A hand-set telescopic shank on a leg exoskeleton needs a sliding guide on the hidden end of its rod. The guide is also the stop at both ends of the travel. Lengths are from the inner face of the plug in the tube's upper end.

- Tube: aluminium, 14 mm bore, free from 0 to 152 mm, where a collar with a 10 mm bore closes it.
- Rod: aluminium, 10 mm outside and 6 mm inside. At its shortest setting its end stands at 3 mm. Travel from there: 100 mm.
- The rod has a 3 mm cross hole 12 mm from its end, for a spring pin 3 × 12.
- It slides dry, by hand, a few times per wearer. In use the rod is clamped elsewhere.
- It must not score the tube.
- Six a year.

The travel fixes the length. The guide must touch the plug at one end and the collar at the other, so it is 152 − 100 = 52 mm long.

Acetal slides dry on aluminium without scoring it, and a cup like this is quickly turned from rod. At 13.7 mm outside it has 0.15 mm of room a side in the tube, and its length keeps the rod from tilting. The rod sits in a 10.1 mm bore, which leaves a wall of 1.8 mm. The cup is turned half from each end, so the slender part never stands far out of the chuck.

A 3 mm floor fills the space between the rod's end and the plug, and takes the knock at the short stop. It keeps a 6 mm hole, the same as the rod's own bore.

The cross hole lies 15 mm from the floor's outer face, in line with the rod's. The 12 mm pin ends 0.85 mm below the surface at each side, so it can't touch the tube.

The part in CadQuery (millimetres):

```python
"""Rod guide."""

import cadquery as cq

SHORTER, LONGER = 10, 90  # travel of the rod in the shank tube
LEAD_IN = 0.5
TUBE_D = 16
TUBE_WALL = 1
TUBE_BORE = TUBE_D - 2 * TUBE_WALL
COLLAR_X = 243
COLLAR_L = 32
SHANK_TUBE_X0, SHANK_TUBE_X1, TUBE_PLUG_L = 97, COLLAR_X + COLLAR_L / 2, 10
ROD_D = 10
ROD_WALL = 2
GUIDE_X0, GUIDE_X1, GUIDE_D, GUIDE_FLOOR, GUIDE_PIN, GUIDE_PIN_AT = SHANK_TUBE_X0 + TUBE_PLUG_L + SHORTER, SHANK_TUBE_X1 - LONGER, TUBE_BORE - 0.3, 3, 3, 12
GUIDE_L = GUIDE_X1 - GUIDE_X0

pin_hole = (
    cq.Workplane("YZ", origin=(0, 0, GUIDE_FLOOR + GUIDE_PIN_AT))
    .circle(GUIDE_PIN / 2)
    .extrude(GUIDE_D, both=True)
)

result = (
    cq.Workplane("XY")
    .circle(GUIDE_D / 2)
    .extrude(GUIDE_L)
    .faces("<Z")
    .edges()
    .chamfer(LEAD_IN)
    .faces(">Z")
    .workplane()
    .cboreHole(ROD_D - 2 * ROD_WALL, ROD_D + 0.1, GUIDE_L - GUIDE_FLOOR)
    .faces(">Z")
    .edges(cq.selectors.RadiusNthSelector(0))
    .chamfer(0.2)
    .cut(pin_hole)
)
```
